This part joins the 25 mm cross tube of a multirotor's camera yoke to two 6 mm steel trunnions, pressed 6 mm deep, on which the yoke rolls ±35° between plates 35 mm apart. M2.5 nuts stand 2 mm proud of each plate's inner face, 10 mm to either side of the roll axis. The tube runs level across the roll axis, 13 mm below it, and has a 3.1 mm hole in its top 16 mm to one side; a 5 mm thick gear sector with M3 threads at ±8 mm, 32 mm below the axis, has its straight edge 28 mm below it and its front face 6 mm behind the tube's axis. A hard landing brings 87 N and about 10 N·m round the tube, the drive gives 4.2 N·m, and 5 mm pillars stand 20 mm above the axis at ±16.5 mm. Sixty are needed yearly.

The trunnions must share one line and the tube must be gripped without crushing it. A slit collar milled from 6061-T6 does both. Both trunnion seats are reamed in one pass.

The body is 50 mm long for a wide grip and 29 mm thick, which leaves 3 mm to each plate and 1 mm to the nuts on it. The trunnion bore breaks into the tube's seat in the middle, but the 6 mm deep seats end where 0.6 mm of wall is left, so pins and tube never meet.

A 1.5 mm slit opens the collar downward through a 12 mm thick tab. The two sector screws pass through the tab, so they pinch the tube and hold the gear at once. The sector's straight edge lies against the underside, which keys it.

A tapped hole on top takes a screw into the tube's hole. It centres and levels the yoke, and the collar's grip shares the torque with it. The low top lets the ends swing 35° under the pillars.

CAD program (CadQuery, mm):

```python
"""Roll hub. A slit collar round the cross tube; the roll axis is Z, and up is Y."""

import cadquery as cq

TUBE_D = 25
TUBE_SEAT = TUBE_D + 0.1  # a metal seat lets the tube slide in until it is pinched
M3 = 3
M3_CLEAR = 3.2
LEAD_IN = 0.3
ROLL_Z = 182
TILT_Z = 169
AXLE_D = 6
ROLL_DROP = ROLL_Z - TILT_Z
ROLL_HUB, ROLL_BOSS_D, ROLL_TAB, ROLL_SLIT = (50, 29, 30), 13, (28, 12, 8), 1.5
ROLL_HUB_BOTTOM = -ROLL_DROP - ROLL_HUB[2] / 2
SECTOR_SCREWS = [(x, ROLL_HUB_BOTTOM - ROLL_TAB[2] / 2) for x in (-8, 8)]
ROLL_KEY_X = 16  # a screw through the hub enters the cross tube, centres it and levels the yoke


def roll_hub_body():
    """The hub seen along the roll axis, at its full length."""
    body = (
        cq.Workplane("XY")
        .moveTo(0, -ROLL_DROP)
        .rect(ROLL_HUB[0], ROLL_HUB[2])
        .extrude(ROLL_HUB[1] / 2, both=True)
        .moveTo(0, 0)
        .circle(ROLL_BOSS_D / 2)
        .extrude(ROLL_HUB[1] / 2, both=True)
        .moveTo(0, ROLL_HUB_BOTTOM)
        .rect(ROLL_TAB[0], 2 * ROLL_TAB[2])
        .extrude(ROLL_HUB[1] / 2, both=True)
    )
    return (
        body.edges("|Z")
        .filter(lambda e: abs(e.Center().x) < ROLL_HUB[0] / 2 - 1 and e.Center().y > ROLL_HUB_BOTTOM - 1)
        .fillet(5.5)
    )


part = roll_hub_body()
for side in (1, -1):
    part = part.cut(
        cq.Workplane("XY")
        .box(ROLL_HUB[0], 2 * ROLL_TAB[2], ROLL_HUB[1])
        .translate((0, ROLL_HUB_BOTTOM - ROLL_TAB[2], side * (ROLL_TAB[1] + ROLL_HUB[1]) / 2))
    )

tube = cq.Workplane("YZ", origin=(0, -ROLL_DROP, 0)).circle(TUBE_SEAT / 2).extrude(ROLL_HUB[0] / 2, both=True)
part = part.cut(tube).faces(">X").edges("%CIRCLE").chamfer(LEAD_IN)

key = cq.Workplane("XZ", origin=(0, -ROLL_DROP, 0)).moveTo(ROLL_KEY_X, 0).circle(M3 / 2).extrude(-ROLL_HUB[2])
slit = cq.Workplane("XY").box(ROLL_HUB[0], 2 * ROLL_TAB[2], ROLL_SLIT).translate((0, ROLL_HUB_BOTTOM, 0))
part = part.cut(key).cut(slit)

part = part.faces(">Z").workplane(origin=(0, 0, 0)).hole(AXLE_D)
part = (
    part.faces(">Z or <Z")
    .edges("%CIRCLE")
    .filter(lambda e: abs(2 * e.radius() - AXLE_D) < 1e-3)
    .chamfer(LEAD_IN)
)
part = part.faces(">Z").workplane(origin=(0, 0, 0)).pushPoints(SECTOR_SCREWS).hole(M3_CLEAR)

result = part
```
